Design one blade of a two-blade folding propeller that turns anticlockwise seen from above.

- Tip radius: 127 mm. The blade swings on a vertical bush, 6.03 mm in diameter, 12 mm from the rotor's axis.
- The hub leaves 7 mm of height for the root between two washers 12 mm across; the upper one is a wave spring, which takes up the root's tolerance.
- The partner's pivot is 24 mm away. Each blade must fold at least 90° either way.
- Thrust: 21 N a blade at 16,450 rpm, with at most 0.75 N m for the pair.
- Outdoor use, with occasional grass strikes; blades are replaced as wear parts.
- 8,000 a year.

A twisted blade made by the thousand and replaced often calls for moulding. PA6-GF30 adds stiffness.

The blade angle falls from 21° at 60 mm radius to 11° at 115 mm, which keeps the pitch near 145 mm over the working span. The chord, seen from above, peaks at about 25.6 mm near 60 mm radius and narrows to the tip. Thickness falls from 5.4 mm at the shank to 1.1 mm, with edges no thinner than 0.85 mm so that the mould fills.

The blade weighs about 7.4 g, centred 53 mm out, so at speed it pulls 1.16 kN. The shank's roughly 50 mm² carries that at 23 MPa; thrust bending adds to it, so a spin test is needed.

The root is an eye 15 mm across and 7 high, with a 6.2 mm bore that turns freely on the bush. Two such eyes, 24 mm apart, leave 9 mm between them, and a blade folds past 130° either way before its edge meets the partner's root.

The part in build123d (millimetres):

```python
"""Blade CCW."""

import functools
import math
from build123d import *

PROP_R, PIVOT_X = 127, 12
BLADE_ROOT_D, BLADE_ROOT_H = 15, 7
BLADE_BORE = 6.2
BLADE_ROWS = [(16, 11, 0, 0, 0, 5.4), (21, 12.4, 0, 0, 0, 5.2), (27, 15.5, 12, 0.8, -0.2, 4.4), (35, 21, 18, 0.8, 0, 3.6), (45, 25, 21, 0.3, 0.7, 3), (60, 25.6, 21, 0.3, 1.3, 2.6),
              (80, 23.8, 16.5, 1, 1, 2.2), (100, 20, 13, 1, 0.3, 1.8), (115, 15.6, 11, 0.2, 0, 1.5), (123, 11, 10, -0.8, -0.1, 1.3), (PROP_R, 5, 9.5, -1.6, -0.2, 1.1)]
BLADE_SECTIONS = 30
BLADE_EDGE = 0.85  # thinnest edge that the mould fills
AEROFOIL = [(0.02, 0, 0), (0.12, 0.2, 0.08), (0.35, 0.54, 0.2), (0.62, 0.74, 0.26), (0.85, 0.54, 0.22), (0.97, 0.14, 0.06)]
SHANK = [(0.02, 0.12, 0.12), (0.12, 0.37, 0.37), (0.35, 0.49, 0.49), (0.62, 0.49, 0.49), (0.85, 0.41, 0.41), (0.97, 0.18, 0.18)]
SHANK_END, AEROFOIL_START = 21, 40


def turned(profile, plane=Plane.XZ, axis=Axis.Z):
    """A round body from its half section."""
    with BuildPart() as body:
        with BuildSketch(plane):
            Polygon(*profile, align=None)
        revolve(axis=axis)
    return body.part


def blade_rows():
    """Rows at even steps, on curves that pass through the given ones and never overshoot them."""
    rows = BLADE_ROWS
    steps = [math.hypot(b[0] - a[0], b[1] - a[1]) for a, b in zip(rows, rows[1:])]
    rates = [[(v - u) / h for u, v in zip(a, b)] for a, b, h in zip(rows, rows[1:], steps)]
    slopes = [rates[0], *([2 * p * q / (p + q) if p * q > 0 else 0 for p, q in zip(a, b)] for a, b in zip(rates, rates[1:])), rates[-1]]
    for i in range(BLADE_SECTIONS):
        s, k = i * sum(steps) / (BLADE_SECTIONS - 1), 0
        while k < len(steps) - 1 and s > steps[k]:
            s, k = s - steps[k], k + 1
        t, h = s / steps[k], steps[k]
        yield [(1 + 2 * t) * (1 - t) ** 2 * a + t * (1 - t) ** 2 * h * p + t * t * (3 - 2 * t) * b + t * t * (t - 1) * h * q for a, b, p, q in zip(rows[k], rows[k + 1], slopes[k], slopes[k + 1])]


def blade_section(radius, chord, angle, sweep, rise, thickness):
    """The back and the face of an anticlockwise blade at one radius, each from the trailing to the leading edge."""
    blend = min(max((radius - SHANK_END) / (AEROFOIL_START - SHANK_END), 0), 1)
    blend, climb = blend * blend * (3 - 2 * blend), math.tan(math.radians(angle))
    shape = [[u + (v - u) * blend for u, v in zip(a, b)] for a, b in zip(SHANK, AEROFOIL)]
    sides = []
    for column, way in ((1, 1), (2, -1)):
        heights = [(0, 0), *((row[0], BLADE_EDGE / 2 + row[column] * (thickness - BLADE_EDGE)) for row in shape), (1, 0)]
        points = [Vector(radius - PIVOT_X, sweep + (u - 0.5) * chord, rise + (u - 0.5) * chord * climb + way * height) for u, height in heights]
        sides.append(Edge.make_spline(points, parameters=[math.acos(1 - 2 * u) for u, _ in heights]))
    return sides


def blade_root():
    """The eye that swings between the hub's two washers, drafted from its middle."""
    outer, half = BLADE_ROOT_D / 2, BLADE_ROOT_H / 2
    return turned([(0, -half), (outer - 0.5, -half), (outer - 0.1, 0.4 - half), (outer, 0), (outer - 0.1, half - 0.4), (outer - 0.5, half), (0, half)])


@functools.cache
def make_blade_ccw():
    """About its pivot, reaching along +x; the leading edge is toward +y."""
    with BuildPart() as blade:
        add(Solid.make_loft([Wire(blade_section(*row)) for row in blade_rows()]))
        add(blade_root())
        Hole(BLADE_BORE / 2)
    return blade.part


result = make_blade_ccw()
```
